A multicopter's spray boom hinges on its landing gear, and this part joins the tubes there and stops the boom at both ends of its swing. The datum is the axis of a fixed 20 mm side bar; x follows the working boom outward, z is square to it. A nylon eye, 25.2 mm wide with a 2.5 mm friction pack on each side, turns on the bar and swings the boom up by 90 degrees; its socket is 25 mm in diameter. A 20 mm cross tube comes from the inboard side, 6.5 degrees off the boom's line, ends 19 mm from the datum and is pinned by an M3 bolt at 33 mm. A latch pivots on an M5 screw along x, at x 33, z -20. The boom's weight makes 1.6 N m, about double in a hard climb. Build 300 a year for wet, dirty work.

Three tubes, two stops and a latch meet here at fixed angles, so one piece milled from 6061-T6 holds them truer than a welded joint.

The eye sits in a slot 30.2 mm wide, its own width plus both friction packs. Cheeks of 7.4 mm on either side carry the bar in 20.1 mm bores, and an M4 screw through one cheek keeps the bracket from sliding or turning.

The slot's floor and back wall both lie 12.5 mm from the bar's axis, half the socket's diameter. The boom therefore rests on the floor in work and against the wall when folded. The floor runs out to x 33, where 3.2 N m presses with about 100 N. Round reliefs of 8.4 mm in the back corners let a cutter finish the wall. On the aircraft the cross tube lies level, so the floor falls 6.5 degrees toward that wall. Without a drain about 5 mm of spray would stand there, round the friction packs, so each relief has a 6 mm hole at its centre, straight down through the floor.

The nose below the floor is deep enough for the M5 thread. A 25 mm round boss, tilted 6.5 degrees, takes the cross tube. Every tube bore has a 0.8 mm lead-in.

CAD program (FreeCAD, mm):

```python
"""Boom bracket."""

from math import cos, radians, sin

import FreeCAD as App
import Part
from FreeCAD import Vector

M3_CLEAR = 3.2
SLIP = 0.1
LEAD_IN = 0.8  # chamfer at the mouth of a bore
TUBE_D = 20
TEE_D = 25
BOOM_RISE = 6.5
EYE_L = 25.2
EYE_SOCKET_D = 25
BOOM_WASHER, BOOM_SPRING = 1, 1.5  # on each side of the eye; their 3 N m of friction holds the boom at any angle against its weight's 1.6
BRACKET_W, BRACKET_TOP, BRACKET_BACK, BRACKET_NOSE, BRACKET_DROP = 45, 14.5, 21, 33, 27
BRACKET_SLOT = EYE_L + 2 * (BOOM_WASHER + BOOM_SPRING)
BRACKET_BOSS_L, BRACKET_BOLT, CROSS_END, BRACKET_RELIEF = 21, 33, 19, 8.4
BRACKET_DRAIN = 6  # in each relief, where the slot's floor is lowest on the aircraft
BRACKET_SCREW_Y = (BRACKET_W + BRACKET_SLOT) / 4
LATCH_DROP = 20


def rod(start, way, d, length):
    return Part.makeCylinder(d / 2, length, start, way)


def bore(shape, start, way, d, length):
    return shape.cut(rod(start, way, d, length))


def cross_hole(shape, middle, way, d, length=60):
    return bore(shape, middle - way * (length / 2), way, d, length)


def lead_in(shape, mouth, out, d):
    """Chamfers the mouth of a bore."""
    return shape.cut(Part.makeCone(d / 2 + LEAD_IN, d / 2, LEAD_IN, mouth, -out))


X, Y, Z = Vector(1, 0, 0), Vector(0, 1, 0), Vector(0, 0, 1)
INWARD = Vector(-cos(radians(BOOM_RISE)), 0, sin(radians(BOOM_RISE)))  # the cross tube's line, seen from the boom
UPRIGHT = Vector(sin(radians(BOOM_RISE)), 0, cos(radians(BOOM_RISE)))
CRADLE = EYE_SOCKET_D / 2


def back(z):
    return (z * sin(radians(BOOM_RISE)) - BRACKET_BACK) / cos(radians(BOOM_RISE)), z


side = [back(BRACKET_TOP + 2), back(-BRACKET_TOP), (18, -BRACKET_DROP), (BRACKET_NOSE, -BRACKET_DROP), (BRACKET_NOSE, -CRADLE + 2),
        (8, BRACKET_TOP), (-CRADLE + 4, BRACKET_TOP), (-CRADLE, BRACKET_TOP + 2)]
outline = Part.makePolygon([Vector(x, -BRACKET_W / 2, z) for x, z in side + side[:1]])
part = Part.Face(outline).extrude(Y * BRACKET_W)
# the edges across the bracket, between the cradle's back and the nose
corners = [e for e in part.Edges
           if abs(e.CenterOfMass.y) < 1 and -CRADLE + 1 < e.CenterOfMass.x < BRACKET_NOSE - 1]
part = part.makeFillet(7, corners)
part = part.fuse(rod(INWARD * BRACKET_BACK, INWARD, TEE_D, BRACKET_BOSS_L)).removeSplitter()

# slot for the eye, with a round relief in each back corner
half = BRACKET_SLOT / 2
inner = half - BRACKET_RELIEF
middle = half - BRACKET_RELIEF / 2
end = -CRADLE + 2 * BRACKET_NOSE
a, b, c, d, e, f = [Vector(x, y, -CRADLE) for x, y in (
    (end, half), (-CRADLE, half), (-CRADLE, inner), (-CRADLE, -inner), (-CRADLE, -half), (end, -half))]
relief_x = -CRADLE - BRACKET_RELIEF / 2
slot = Part.Wire([
    Part.LineSegment(a, b).toShape(),
    Part.Arc(b, Vector(relief_x, middle, -CRADLE), c).toShape(),
    Part.LineSegment(c, d).toShape(),
    Part.Arc(d, Vector(relief_x, -middle, -CRADLE), e).toShape(),
    Part.LineSegment(e, f).toShape(),
    Part.LineSegment(f, a).toShape(),
])
part = part.cut(Part.Face(slot).extrude(Z * 40))

for s in (1, -1):
    part = cross_hole(part, Vector(-CRADLE, s * middle, 0), Z, BRACKET_DRAIN)
part = cross_hole(part, Vector(0, 0, 0), Y, TUBE_D + SLIP)
part = bore(part, INWARD * CROSS_END, INWARD, TUBE_D + SLIP, 40)
for mouth, out in ((Y * (BRACKET_W / 2), Y), (Y * (-BRACKET_W / 2), -Y), (INWARD * (BRACKET_BACK + BRACKET_BOSS_L), INWARD)):
    part = lead_in(part, mouth, out, TUBE_D + SLIP)
part = cross_hole(part, INWARD * BRACKET_BOLT, UPRIGHT, M3_CLEAR)
part = bore(part, Vector(0, BRACKET_SCREW_Y, 0), Z, 4, 20)
part = bore(part, Vector(BRACKET_NOSE, 0, -LATCH_DROP), -X, 5, 13)

result = part.removeSplitter()
Part.show(result)
```
